Two circuit boards and a battery live in a bay in a robot's frame. Its lid carries them, so that they come out together.

- Datum: middle of the bay, x along, y across, seen from inside.
- Rim 300 × 176 mm round an opening of 250 × 126 mm. M6 threads at x = −136, 0, 136 and y = ±75. A 2 mm rubber gasket lies between.
- Boards stand on M3 studs at x = −111, −36, 39, at y = 53, −5, −19 and −53. Battery: two M3 screws at (86, ±42).
- Six buttons at y = −47, from x = −86 to 14 in steps of 20, and one at (34, −38), are pressed from outside with a fingertip, never by accident. Each of the six frees the brake of one axis of the arm, but only while the seventh is held.
- Dust and hosing outside.
- 100 needed yearly.

Everything the lid does happens in one plane, so it stays a flat plate: S235, laser-cut, engraved, tapped and painted. No tooling is needed for 100 a year.

It is 4 mm thick for two reasons. The gasket needs even pressure between screws up to 150 mm apart, and thin sheet would bow there. And 4 mm gives an M3 thread eight turns, so the fourteen threads for studs and battery go straight into the plate without inserts. They pass right through it, so locking compound must seal them against water.

The outline is 296 × 172 mm with 14 mm corners, 2 mm inside the rim all round, so no edge overhangs the casting. Six 6.6 mm holes take the M6 screws.

Over each button is a 14 mm hole. A fingertip reaches in, while a palm or a broad tool stops on the plate. A tool thinner than 14 mm can still enter, but one button alone frees no brake. The holes stand 20 mm apart, which leaves 6 mm of steel between neighbours. The gasket behind must close them against water.

Seven bare holes would look alike, and an arm whose brake is freed by mistake can drop on someone. So the outer face has a mark 6 mm high above each hole: the axis number at each of the six, from 1 at x = −86 to 6 at x = 14, and "hold" at the seventh. Seen from outside, 1 is on the right. The designer of the board is asked to wire its buttons to the axes in this order, since a wrong number is worse than none.

The marks are engraved 0.5 mm deep before the plate is painted, so that they don't rust. A coat of 0.1 mm leaves them open, and they are then filled in black.

The model, in CadQuery:

```python
"""Bay cover."""

import cadquery as cq

CLEAR = {3: 3.4, 4: 4.5, 5: 5.5, 6: 6.6, 8: 9, 10: 11, 12: 13.5, 16: 17.5, 20: 22, 24: 28}

BAY_RIM = (300, 176)
BAY_SCREWS = [(a, b) for a in (-136, 0, 136) for b in (-75, 75)]


def about(points, middle):
    return [(a + middle[0], b + middle[1]) for a, b in points]


BAY_COVER = 4
MEASURING = dict(size=(160, 68), at=(-36, 24))
RELEASE = dict(size=(160, 44), at=(-36, -36))
BUTTONS, ENABLE_BUTTON, BATTERY, BATTERY_SCREWS = [(-50 + 20 * k, -11) for k in range(6)], (70, -2), (86, 0), [(0, -42), (0, 42)]
FINGER_HOLE = 14  # the buttons lie behind the cover and the gasket, where a fingertip reaches them
BUTTON_MARKS = [*"123456", "hold"]  # the axis whose brake each button frees, and the button that is held meanwhile
MARK, STROKE, ENGRAVING, MARK_RISE = 6, 0.8, 0.5, 12  # a mark's height, its strokes' width and depth, and its middle above the hole's
# The strokes are those of a seven-segment display, a to g, with a stem i and its flag j
SEGMENTS = {"a": (-0.5, 0.5, 1, 1), "b": (0.5, 0.5, 0, 1), "c": (0.5, 0.5, -1, 0), "d": (-0.5, 0.5, -1, -1), "e": (-0.5, -0.5, -1, 0),
            "f": (-0.5, -0.5, 0, 1), "g": (-0.5, 0.5, 0, 0), "i": (0, 0, -1, 1), "j": (-0.5, 0, 1, 1)}
LETTERS = {"1": "ijd", "2": "abged", "3": "abgcd", "4": "fgbc", "5": "afgcd", "6": "afgedc", "h": "fegc", "o": "gedc", "l": "i", "d": "bcged"}


def board_holes(board):
    return [(x * (board["size"][0] / 2 - 5), y * (board["size"][1] / 2 - 5)) for x in (-1, 0, 1) for y in (-1, 1)]


STANDOFFS = [p for board in (MEASURING, RELEASE) for p in about(board_holes(board), board["at"])]
THREAD = 3  # standoffs and battery


def engraved(text, x, y):
    """The strokes of a mark on the outer face, about its middle, to be read from outside."""
    step, strokes = (MARK - STROKE) / 2, cq.Sketch()
    for k, letter in enumerate(text):
        middle = 1.8 * (k - (len(text) - 1) / 2)
        for a0, a1, b0, b1 in [SEGMENTS[s] for s in LETTERS[letter]]:
            centre = ((middle + (a0 + a1) / 2) * step, (b0 + b1) / 2 * step)
            strokes = strokes.push([centre]).rect((a1 - a0) * step + STROKE, (b1 - b0) * step + STROKE).reset()
    outer = cq.Plane(origin=(x, y, -BAY_COVER), xDir=(-1, 0, 0), normal=(0, 0, -1))
    return cq.Workplane(outer).placeSketch(strokes.clean()).extrude(-ENGRAVING)


FINGER_HOLES = about([*BUTTONS, ENABLE_BUTTON], RELEASE["at"])

cover = (
    cq.Workplane("XY")
    .rect(BAY_RIM[0] - 4, BAY_RIM[1] - 4)
    .extrude(-BAY_COVER)
    .edges("|Z")
    .fillet(14)
    .pushPoints(BAY_SCREWS)
    .hole(CLEAR[6])
    .pushPoints(FINGER_HOLES)
    .hole(FINGER_HOLE)
    .pushPoints(STANDOFFS + about(BATTERY_SCREWS, BATTERY))
    .hole(THREAD)
)

for text, (x, y) in zip(BUTTON_MARKS, FINGER_HOLES):
    cover = cover.cut(engraved(text, x, y + MARK_RISE))

result = cover
```
